We need a joint between a rover's suspension arm and the motor tube across its foot, twenty a year. Datum: the arm's axis at the tube's flat top face; z up the arm, y towards its upper side.

The arm is a square tube with a 19 mm bore. Slid down on to the joint, it ends at z 0 except for its upper wall, and its -y wall is notched 3.2 mm high. A 3 mm spring pin crosses both side walls at z 10.5, y 0. The motor tube's face runs from y -18.5 to 9.5 and has M2.5 threads at y 6.5 and y -15.5, on the centre line. Two 2 mm leads enter by notches in one side wall, 7.5 mm high, and run up two corners.

A blow at the wheel tips the joint sideways with 3 N m and twists it about the arm with 5 N m; two studs in the arm's upper wall share this. It works in sand.

One milled block of 6061-T6 does both jobs: a plug inside the arm and a toe that reaches out under its notched wall.

The plug is 18.8 mm square, so it slides into the 19 mm bore with 0.1 mm a side. It is 15.5 mm high, which leaves 3.5 mm of metal above the cross pin. Above the toe's 3 mm, all four corners are cut back 6 mm. That opens a channel for a 2 mm lead in each, and lets the same piece serve either hand of arm.

The toe is 3 mm thick to pass the 3.2 mm notch, and runs to the edge of the tube's face. The two M2.5 fixings are then 22 mm apart, one through the toe and one down through the plug. Taken by them alone, a 5 N m twist is 5 / 0.022 = 230 N each. Sideways, 3 N m pries over half the width, 9.4 mm, with about 320 N shared by both.

CAD program (CadQuery, mm):

```python
"""Foot bracket. Bolted on the motor tube at toe and heel; its plug is pinned in the arm's foot."""

import cadquery as cq

SIDES = (1, -1)
CLEAR = {2: 2.4, 2.5: 2.9, 3: 3.4, 4: 4.5}
SLIP = 0.2  # a block in a raw tube's bore
ARM = 22
ARM_WALL = 1.5
TUBE = 28
AXLE_V = ARM / 2 - ARM_WALL - TUBE / 2  # the arm's tab lies on the motor tube
BOLT_OFF = 11
BLOCK = ARM - 2 * ARM_WALL - SLIP
WIRE_WAY = 6
TOE_T = 3
TOE_REACH = TUBE / 2 - AXLE_V
FOOT_H, FOOT_PIN_D, FOOT_PIN_RISE = 15.5, 3, 10.5  # plug and cross pin in the arm's foot

toe = (
    cq.Workplane("XY", origin=(0, -TOE_REACH, 0))
    .box(BLOCK, BLOCK / 2 + TOE_REACH, TOE_T, centered=(True, False, False))
)
plug = (
    cq.Workplane("XY")
    .box(BLOCK, BLOCK, FOOT_H, centered=(True, True, False))
    .edges("|Z")
    .chamfer(WIRE_WAY)
)
bolts = (
    cq.Workplane("XY")
    .pushPoints([(0, AXLE_V + k * BOLT_OFF) for k in SIDES])
    .circle(CLEAR[2.5] / 2)
    .extrude(FOOT_H)
)
pin = (
    cq.Workplane("YZ", origin=(-BLOCK / 2, 0, FOOT_PIN_RISE))
    .circle(FOOT_PIN_D / 2)
    .extrude(BLOCK)
)

result = toe.union(plug).cut(bolts).cut(pin)
```
